- Guides a microphone's cable out of its metal housing without a sharp bend or chafing.
- Datum: inner face of the housing's end wall, z outwards.
- End wall: 0.8 mm thick, with a 5.5 mm hole.
- Inside the housing the bore is 9.3 mm. A crimped metal tail, 4.8 mm in diameter, ends at z = -6.2; the cable between there and the wall needs support too.
- Cable: 3.2 mm, on the axis. It is already anchored, so this part takes no pull, only bending.
- It goes in from inside the housing, before the cable is threaded, and must stay put.
- Damp breath, -10 to 60 °C.
- 20,000 a year.

Bending and a snap fit in a thin wall both want rubber. EPDM stands the damp, and the piece is compression moulded, parted at its flange, with a pin for the bore.

A groove 0.8 mm wide and 5.6 mm in diameter fills the hole with a slight squeeze. Inside, an 8 x 1.5 mm flange stops the bushing from being pulled through, and still clears the 9.3 mm bore. Outside, a 6.5 mm lip holds it. The lip has only 0.5 mm a side to squeeze through the hole, and the long taper in front of it leads the way.

That taper runs 6.5 mm past the wall and thins to 4.8 mm, so it grows softer towards its tip and spreads the cable's bend. Inside, a sleeve reaches to z = -6, 0.2 mm short of the metal tail. The 3 mm bore grips the cable lightly.

The part in FreeCAD (millimetres):

```python
"""Bushing. Sheathes the cable from the crimped tail out past the housing; its groove snaps into the housing's end wall."""

import FreeCAD as App
import Part
from FreeCAD import Vector

PLAY = 0.2
CABLE_D = 3.2
MIC_L = 37.8
CASE_L = 16
END_WALL = 0.8
JOINT_L = 6
BOARD_T = 0.8
SHIELD_L = 5
CRIMP_L = 6
BUSH_HOLE, FLANGE_D, FLANGE_T = 5.5, 8, 1.5
BUSH_L, BUSH_TIP = 6.5, 4.8
BODY_L = MIC_L - CASE_L
BODY_SHOULDER = JOINT_L / 2 + BOARD_T + SHIELD_L


def turned(outside, *bores):
    """A round piece from its outside, less bores (diameter, from z, to z)."""
    profile = [(0, outside[0][1]), *[(d / 2, z) for d, z in outside], (0, outside[-1][1])]
    points = [Vector(x, 0, z) for x, z in profile]
    face = Part.Face(Part.makePolygon(points + points[:1]))
    piece = face.revolve(Vector(0, 0, 0), Vector(0, 0, 1), 360)
    for d, start, end in bores:
        piece = piece.cut(Part.makeCylinder(d / 2, end - start, Vector(0, 0, start)))
    return piece


start, end = BODY_SHOULDER + CRIMP_L + PLAY + END_WALL - BODY_L, END_WALL + BUSH_L
inside = [(BUSH_TIP, start), (BUSH_TIP + 0.3, -FLANGE_T), (FLANGE_D, -FLANGE_T), (FLANGE_D, 0), (BUSH_HOLE + 0.1, 0)]
outside = [(BUSH_HOLE + 0.1, END_WALL), (BUSH_HOLE + 1, END_WALL), (BUSH_HOLE + 1, END_WALL + 0.4), (BUSH_TIP + 0.3, end - 3), (BUSH_TIP, end)]

result = turned(inside + outside, (CABLE_D - 0.2, start, end))
Part.show(result)
```
